- Grips the mains cord inside an outdoor lamp, so that a 60 N pull outside does not reach the soldered cores.
- Datum: top of the two bosses it is screwed to, z up, mm.
- Bosses: Ø6.5, 15 apart, for 2.9 tapping screws from above.
- Cord: rubber sheathed, Ø6, running midway between the bosses over two saddles whose tops are at z −4.4.
- A circuit board's underside is at z 8.8, its edge 11 to one side of the line through the bosses.
- Mains voltage close by, warm and sometimes damp.
- 100,000 needed yearly.

Holding 60 N by friction on both sides of the cord, at an assumed coefficient of 0.4, takes 60 / (2 × 0.4) = 75 N of squeeze. On a bar 15 mm between screws, 8 mm wide and 3 mm thick, that bends the middle to 75 × 15 / 4 / 12 mm³ = 23 MPa. Polypropylene would be near its limit and would creep, so I choose flame-retardant PA6.

The bar is flat with round ends and two 3.3 mm holes. Drawn down on to the bosses, it presses the 6 mm cord into 4.4 mm. With screw heads it stands about 5.5 mm high, lower than the board, whose edge is 7 mm to one side.

It is moulded in an open-and-shut tool. The grip still needs a pull test, since the friction is assumed.

CAD program (CadQuery, mm):

```python
"""Cord clamp."""

import cadquery as cq

BOSS_D = 6.5
CLEAR = 3.3
CLAMP_SPAN = 15
CLAMP_T = 3

clamp_w = BOSS_D + 1.5

result = (
    cq.Workplane("XY")
    .slot2D(CLAMP_SPAN + clamp_w, clamp_w)
    .extrude(CLAMP_T)
    .pushPoints([(-CLAMP_SPAN / 2, 0), (CLAMP_SPAN / 2, 0)])
    .circle(CLEAR / 2)
    .cutThruAll()
)
```
